A spacer is needed at the elbow of a small robot arm, to hold a bearing disc parallel to the arm's side plate, 16.4 mm away, and in line with a 13 mm hole in that plate. The disc has a matching recess, 13 mm across and 1.2 mm deep; its bearing, 10 mm across, stands 0.4 mm proud of the recess's floor. Three M3 screws on a 21.6 mm circle pass from disc to plate. On the plate, two screw heads, 5.7 mm across and 1.65 mm high, stand 13.3 mm from the axis, 27 degrees to either side of one of those screws. A spindle of 7 mm hexagon turns on the axis. A wrapped bundle of servo leads slides over the outside whenever the elbow moves. The worst load is 90 N across the axis at the disc's bearing, 19 mm from the plate. Each arm has one: 1,000 a year.

Leads that rub on the drum all day call for a smooth, slippery surface, so I choose acetal. It is round, so it is turned from rod, then drilled and recessed on a mill.

The body is 29 mm across and 16.4 mm long. A spigot at each end, 12.85 mm across and 1 mm long, centres disc and plate on the same axis; the three 3.2 mm screw holes then only have to clamp. The bore is 10.5 mm: the disc's bearing, 10 mm across, reaches 0.2 mm into its end, and the spindle's corners sweep only 8.1 mm.

The 90 N load tips the drum with 90 x 0.019 = 1.7 N m. The most loaded screw takes about 2 x 1.7 / (3 x 0.0108) = 105 N, which is small for M3.

Two recesses, 6.2 mm wide and 1.9 mm deep, clear the screw heads on the plate and run out through the rim. The outer edges have 0.3 mm chamfers.

The model, in OpenSCAD:

```openscad
// Elbow drum. Holds the elbow disc off the arm's side plate, whose face is at z = 0; the wrist leads run over it.

$fn = 96;

SHEET = 2;
PLATE = 4;
FREE_M3 = 3.2;  // clearance hole
PIVOT_BEARING = [4, 10, 4, 11.6, 0.8];  // MF104ZZ: bore, outside, width, flange, flange width
LEAD_IN = 0.3;
SERVO_EAR = 2.5;
SERVO_SHAFT = 17;
CARRIER_R = -14.5;  // y of each plate's right (R) or left (L) face
ARM_R = CARRIER_R + SERVO_EAR - SERVO_SHAFT + SHEET;
ARM_L = ARM_R - SHEET;
FORE_L = -23.2;
SPINDLE = 23;
DISC_L = FORE_L - SPINDLE - PIVOT_BEARING[2] + PIVOT_BEARING[4];
DRUM_D = 29;
DRUM_BORE = 10.5;
DRUM_CIRCLE = 21.6;
DRUM_PHASE = 54;
SPIGOT = [12.85, 1];
DRUM_L = ARM_L - DISC_L - PLATE;
DRUM_RECESS = [6.2, 1.9];  // width and depth of the room for the two screw heads on the plate
STAY_CIRCLE = 13.3;
STAY_ANGLES = [81, 27];

eps = 0.01;

// Cylinder standing on z = 0, with both rims chamfered.
module chamfered_cylinder(d, h, c) {
    r = d / 2;
    rotate_extrude()
        polygon([[0, 0], [r - c, 0], [r, c], [r, h - c], [r - c, h], [0, h]]);
}

module through_hole(d) {
    translate([0, 0, -SPIGOT[1] - eps])
        cylinder(d = d, h = DRUM_L + 2 * SPIGOT[1] + 2 * eps);
}

// Slot that runs outwards along x from the screw head, through the drum's rim.
module stay_recess() {
    width = DRUM_RECESS[0];
    depth = DRUM_RECESS[1];
    translate([0, 0, -eps])
        linear_extrude(depth + eps)
            hull()
                for (x = [STAY_CIRCLE, STAY_CIRCLE + width])
                    translate([x, 0]) circle(d = width);
}

difference() {
    union() {
        chamfered_cylinder(DRUM_D, DRUM_L, LEAD_IN);
        translate([0, 0, -SPIGOT[1]])
            chamfered_cylinder(SPIGOT[0], DRUM_L + 2 * SPIGOT[1], LEAD_IN);
    }
    through_hole(DRUM_BORE);
    for (k = [0:2])
        rotate(DRUM_PHASE + 120 * k)
            translate([DRUM_CIRCLE / 2, 0, 0])
                through_hole(FREE_M3);
    for (angle = STAY_ANGLES)
        rotate(angle) stay_recess();
}
```
